Two of these plates stand side by side at the top of a harrow's hitch, and the tractor's top link is pinned between them. Take the lower link pins as datum.

- The top link's 19 mm pin goes 28 mm behind the datum, at either of two heights: 378 or 460 mm.
- A 3/4 in bolt, 95 mm behind and 412 mm up, holds a brace against the outer face and a spacer between the plates.
- Each plate is welded at its foot, 318 mm up, to a sloping leg that spans 42 to 118 mm behind the datum.
- A 12 mm gusset, 100 to 112 mm behind the datum, fills the fork between the two legs, and is welded to them and to the feet of both plates.

The link pulls forward with up to 9.3 kN, shared by both plates. People walk past this corner when hitching up. Outdoor use; 800 a year.

Three holes and a welded foot, loaded mainly in one plane, call for a flat laser-cut plate. The sloping legs also thrust sideways, but the gusset between them takes that. In 12 mm S235, the pin bears with 4.65 kN / (19 × 12 mm) = 20 MPa, so strength is ample.

The outline follows from the positions. It is 130 mm long, which covers the leg's 76 mm with room for a weld, and takes in the brace bolt behind and the link pin in front. It is 168 mm high, which leaves 16 mm of steel over the upper pin hole.

The pin holes are 20 mm, 1 mm over the pin, so it can be pushed in by hand. The bolt hole is 20.5 mm, to take up welding error. The two top corners and the lower front one are cut off by 14 mm, because they are the ones a person can catch on.

CAD program (CadQuery, mm):

```python
"""Head plate, seen from its side: x runs forward and y up.

The origin is level with the lower link pins and 443 mm behind them.
"""

import cadquery as cq

HOLE = {3 / 8: 10.5, 1 / 2: 13.5, 3 / 4: 20.5, 7 / 8: 23.5}
PLATE_T = 12
HEAD_X, HEAD_W, HEAD_Z, HEAD_H, HEAD_CHAMFER = 320, 130, 318, 168, 14
TOP_X, TOP_HOLES, TOP_HOLE_D = 415, (378, 460), 20  # for a Category 1 quick hitch, and at the mast height of ISO 730
HEAD_BOLT = (348, 412)

plate = (
    cq.Workplane("XY")
    .moveTo(HEAD_X, HEAD_Z)
    .rect(HEAD_W, HEAD_H, centered=False)
    .pushPoints([(TOP_X, z) for z in TOP_HOLES])
    .circle(TOP_HOLE_D / 2)
    .pushPoints([HEAD_BOLT])
    .circle(HOLE[3 / 4] / 2)
    .extrude(PLATE_T / 2, both=True)
    .edges("|Z and (>X or >Y)")
    .chamfer(HEAD_CHAMFER)
)

result = plate
```
